Design the piece that turns a crank's rotation into the straight stroke of a cold head's displacer. The origin is the crank axis at mid-stroke. A ball bearing 22 mm across and 7 mm wide circles it at a 12.5 mm radius, 60 times a minute, and pushes both ways, with 480 N if the motor stalls at mid-stroke. A 12 mm rod meets the piece 25 mm above, only to guide it, and another 25 mm below, which carries the displacer; each has a tenon of 7.98 mm, 10 mm long, with a 3 mm cross hole 5 mm from its shoulder. A guide face lies 7.15 mm to one side of the mid-plane and the crank's web 8 mm to the other. The pocket is 66 mm wide and 78 mm high, with round ends. It runs dry in helium. 300 are needed yearly.

The bearing rolls over the same two lines once a second, so the track must be hard. I mill the blank from 420 stainless, harden the track to 52 HRC and wire-cut the slot afterwards, so that hardening cannot distort it.

The slot is 22.05 mm wide, because more play would knock at each reversal. Its 48 mm length covers the 25 mm swing plus the bearing, with 0.5 mm spare at each end. The walls around it are 5 mm, thinning to 2.5 mm under the rods' sockets. Pushing down, with the bearing 5.5 mm beyond the edge of the boss, 480 N bends a 14 × 5 section to about 45 MPa, even taken as a cantilever. Pushing up, the load must pass round the slot's ends to the lower rod. If one end took it all, 14 mm from the bearing, bending would reach 480 × 14 / 58.3 = 115 MPa and the pull would add 7 MPa, still far below the 1000 MPa and more at which this steel yields when so hard.

The body is 14 mm thick, which leaves 0.15 mm to the guide and 1 mm to the crank. Bosses 14 mm wide carry 8 mm sockets, 10.5 mm deep, so the rods seat on their shoulders. A 3 mm hole crosses each for its pin.

The model, in build123d:

```python
"""Yoke, drawn lying flat: Y points up, to the upper rod, and Z runs along the crank axis."""

from math import cos, radians, sin
from build123d import *

def polar(r, *angles):
    return [(r * cos(radians(a)), r * sin(radians(a))) for a in angles]


roller = (8, 22, 7)
throw = 12.5
yoke_t = 14
yoke_wall = 5
yoke_end = 25
yoke_boss = 14
slot_l, slot_w = 2 * throw + roller[1] + 1, roller[1] + 0.05
tenon_d = 8
socket_l = 10.5
yoke_pin_d = 3
yoke_pin_in = 5
DOWN = (Align.CENTER, Align.CENTER, Align.MAX)
CUT = Mode.SUBTRACT


def drilled(d, depth):
    Cylinder(d / 2, depth, align=DOWN, mode=CUT)


def through(d, places):
    with Locations(*places):
        Hole(d / 2)


def yoke_outline():
    with BuildSketch() as outline:
        SlotOverall(slot_l + 2 * yoke_wall, roller[1] + 2 * yoke_wall)
        Rectangle(yoke_boss, 2 * yoke_end)
        fillet([v for v in vertices() if abs(abs(v.X) - yoke_boss / 2) < 0.01 and abs(v.Y) < yoke_end - 1], 5.5)
    return outline.sketch


with BuildPart() as p:
    extrude(yoke_outline(), yoke_t / 2, both=True)
    with BuildSketch():
        SlotOverall(slot_l, slot_w)
    extrude(amount=yoke_t, both=True, mode=CUT)
    with Locations(Plane.XZ.offset(yoke_end), Plane.ZX.offset(yoke_end)):
        drilled(tenon_d, socket_l)
        drilled(tenon_d - 0.2, socket_l + 1)
    through(yoke_pin_d, polar(yoke_end - yoke_pin_in, 90, 270))

result = p.part
```
